- Carries the whole tape drive, about 1.5 kg, inside a sealed round recorder. 10 g at launch.
- Datum: the reels' axis, x and y in mm, bearings from +x.
- Seat: a pan's rim, 122 mm inside radius, with M4 threads at radius 126.5, bearings 10°, 130° and 250°. The dome's wall is at radius 133.
- Reel post: M5 stud at (0, 0).
- Capstan housing at (−46.9, 75.2): three M3 screws on radius 16 at 0°, 120° and 240°; a 10.4 mm boss passes through. The housing is open below, so its lower bearing, 16 mm outside, rests by its outer ring on the deck.
- Motor, belted to the capstan, at (−35, −90): 16 mm pilot; M3 threads on radius 16 at 90°, 210° and 330°.
- M4 screws from below: roller block (84, −10) and (84, 45); heads (−8, 89.4) and (22, 89.4).
- Contact post: M4 stud at (52, 85.4).
- Leads rise past the edge near 70° and 200°.

The tape runs true only if reels, capstan, rollers and heads share one flat face, so they all stand on a single plate. It is 6 mm 6061-T6, cut by laser, then drilled, reamed and tapped through a jig and black anodised.

The outline is a 132 mm radius disc with three flats 108 mm from the centre. Its three corners sit on the pan's rim, 1 mm clear of the dome. The flats leave a 14 mm gap inside the pan for the leads.

Thickness comes from the threads: 6 mm gives an M4 stud 1.5 diameters of hold. Strength asks for less. At 10 g, with the deck's own 0.7 kg, each corner carries about 71 N, and the section across the centre sees roughly 7 MPa. Three 44 mm windows save about 74 g. The motor's pilot hole is reamed to 16.1 mm, as it sets the belt's length.

The model, in CadQuery:

```python
"""Recorder deck."""

from math import cos, radians, sin, tan
import cadquery as cq

CLEAR = {2: 2.4, 3: 3.4, 4: 4.5, 5: 5.5, 6: 6.6}
DECK_T, DECK_R, DECK_FLAT, DECK_CORNERS, DECK_LINE = 6, 132, 108, (10, 130, 250), 126.5
DECK_WINDOWS = ((-68, -10, 44), (38, -52, 44), (32, 34, 44))
REEL_PITCH = 20
TAPE_T = 0.2
PACK_R = 57
ROLLER_X = 84
ROLLER_TILT = 8
TAPE_Y = REEL_PITCH / tan(radians(ROLLER_TILT)) - PACK_R  # the tilted rollers lift the tape from one reel to the other
CAPSTAN_D = 20
CAPSTAN_SCREWS = (16, (0, 120, 240))
CAPSTAN_AT = (-PACK_R + (CAPSTAN_D + TAPE_T) / 2, TAPE_Y - (CAPSTAN_D + TAPE_T) / 2)
MOTOR_AT = (-35, -90)
MOTOR_PILOT = (16, 2)
MOTOR_SCREWS = (16, (90, 210, 330))
GUIDE_SCREWS = (-10, 45)
HEAD, HEADS_X, END_POST = (14, 16, 14), (-8, 22), (52, 6, 46)
HEAD_PUSH, POST_PUSH = 4, 3  # they stand into the tape's run, so that it presses on them


def polar(radius, bearing):
    return radius * cos(radians(bearing)), radius * sin(radians(bearing))


SEAT_D = 16


def circle_of(radius, bearings):
    return [polar(radius, a) for a in bearings]


HEAD_Y = TAPE_Y - HEAD_PUSH + TAPE_T / 2 + HEAD[1] / 2
END_POST_AT = (END_POST[0], TAPE_Y - POST_PUSH + TAPE_T / 2 + END_POST[1] / 2)


def about(centre, points):
    return [(centre[0] + x, centre[1] + y) for x, y in points]


def make_recorder_deck():
    """Its top face is z = 0."""
    triangle = cq.Workplane("XY").polyline(circle_of(2 * DECK_FLAT, DECK_CORNERS)).close().extrude(-DECK_T)
    deck = cq.Workplane("XY").circle(DECK_R).extrude(-DECK_T).intersect(triangle)
    for x, y, d in DECK_WINDOWS:
        deck = deck.pushPoints([(x, y)]).hole(d)
    return (
        deck.pushPoints([(0, 0)]).hole(5.1)
        .pushPoints([CAPSTAN_AT]).hole(SEAT_D - 2)
        .pushPoints([MOTOR_AT]).hole(MOTOR_PILOT[0] + 0.1)
        .pushPoints(about(CAPSTAN_AT, circle_of(*CAPSTAN_SCREWS))).hole(3)
        .pushPoints(about(MOTOR_AT, circle_of(*MOTOR_SCREWS))).hole(CLEAR[3])
        .pushPoints([END_POST_AT]).hole(4)
        .pushPoints(circle_of(DECK_LINE, DECK_CORNERS) + [(ROLLER_X, y) for y in GUIDE_SCREWS] + [(x, HEAD_Y) for x in HEADS_X])
        .hole(CLEAR[4])
    )


result = make_recorder_deck()
```
